Design a small stop against which a sheet-metal cabinet door or side panel comes to rest when shut.

Doors and panels are pans with flanges folded back 24 mm from the outer face; the flange's rear edge is what should land on the stop. Take the frame tube's side as datum. The flange is 1.5 mm thick, and its outer face is 10 mm from the tube at a door and 9 mm at a side panel. The tube's side is 40 mm deep, starting 2 mm behind the outer face.

Someone will shove a door shut with a knee: allow 150 N. The frame is welded and painted afterwards. One design should serve both places, 360 pieces a year.

A flat tab welded by its edge to the tube is enough. It is laser-cut from 2 mm DC01, 16 mm wide and 40 long, and is coated with the frame.

The 16 mm reach is set by the flange. At a door the flange ends 11.5 mm from the tube, so the tab goes 4.5 mm past it; at a side panel it goes 5.5 mm past. That covers the scatter of a welded frame.

The 40 mm length gives the weld its hold and spreads the bending. With 150 N about 11 mm from the tube, the moment is 1,650 N mm. The section modulus is 40 × 2² / 6 = 26.7 mm³, which makes 62 MPa, well within mild sheet.

The tab has no holes and no handed side, so it can be welded either way round.

The part in build123d (millimetres):

```python
"""Door stop. The origin is the middle of the face that the flange lands on; the tube's side is at x = -8 or x = 8, as either edge can be welded."""

from build123d import *

def about(size, middle=0):
    """The two ends of a size that is centred on middle."""
    return middle - size / 2, middle + size / 2


def block(xs, ys, zs, mode=Mode.ADD, r=0, along=Axis.Z):
    """A box between limits; r rounds its edges along one axis."""
    limits = (xs, ys, zs)
    with BuildPart() as box:
        with Locations(tuple(sum(v) / 2 for v in limits)):
            Box(*(abs(v[1] - v[0]) for v in limits))
        if r:
            fillet(box.edges().filter_by(along), r)
    add(box.part, mode=mode)


SKIN = 2

with BuildPart() as stop:
    block(about(16), about(40), (0, SKIN))

result = stop.part
```
